Two fire hoses feed one pipe on our robot. This part is the vessel in which they meet.

Datum: its centre, with y across the machine. One pipe leaves forward at y = 0, and two arrive from the rear at y = ±111, all at the same height. All three are stainless pipes of 165.1 mm outside diameter, sawn square and TIG welded in. A drain pipe with a bore of 19 mm must empty it completely.

The robot's floor plate lies 110 mm above the centre and a cross member 129 mm below. Side beams stand 440 mm apart, and between them the vessel's two end plates, 12.7 mm each, must fit as well.

It carries water or foam solution, up to 18,000 l/min, at 16 bar; the pressure test is at 24 bar. We make ten a year.

Height sets the diameter. A 215.9 mm pipe is 108 mm from centre to crown and just passes under the floor. It is also wide enough for square-sawn branches: the wall's inner edge lies 56 mm from the axis at the top and bottom of each hole, so a pipe pushed in to 55 mm meets the wall all round, without a saddle cut.

I saw it 410 mm long, which with both end plates leaves about 2 mm to each beam. The three holes are milled to 165.4 mm, 0.3 mm over the pipes, for an even weld gap. A 19 mm drain hole is drilled at the lowest point.

The wall is 7.9 mm. Plain, it carries 1.6 × 200 / 15.9 = 20 MPa. Along the rear the two holes leave only 79 of the 410 mm, so the stress there averages 20 × 410 / 79 = 104 MPa, and 156 MPa in the test, before the welded pipes and end plates help. 316 takes that and resists foam solution.

The part in build123d (millimetres):

```python
"""Manifold. Its axis lies on z, which is the brief's y; x points to the rear and y down, so RIGHT means down here."""

from build123d import *

SIDES = (-1, 1)  # left, right
UP = (0, 0, 1)
FRONT = (-1, 0, 0)
REAR = (1, 0, 0)
RIGHT = (0, 1, 0)
ON = (Align.CENTER, Align.CENTER, Align.MIN)


def facing(at, z_dir, x_dir=None):
    """The place at a point, with the piece's z along z_dir."""
    return Plane(at, x_dir=x_dir or (UP if abs(z_dir[0]) > 0.9 else REAR), z_dir=z_dir).location


FEED_D = 165.1
INLET_Y = 111
DRUM_D = 215.9
DRUM_WALL = 7.938
DRUM_L = 410
BRANCH_PLAY = 0.3  # of a pipe in the hole that it is welded into
DRAIN_HOLE = 19

with BuildPart() as drum:
    Cylinder(DRUM_D / 2, DRUM_L)
    Hole(DRUM_D / 2 - DRUM_WALL)
    with Locations(facing((0, 0, 0), FRONT), *[facing((0, 0, s * INLET_Y), REAR) for s in SIDES]):
        Cylinder((FEED_D + BRANCH_PLAY) / 2, DRUM_D, align=ON, mode=Mode.SUBTRACT)
    with Locations(facing((0, DRUM_D / 2, 0), RIGHT)):
        Hole(DRAIN_HOLE / 2, 20)  # the drain, at the lowest point

result = drum.part
```
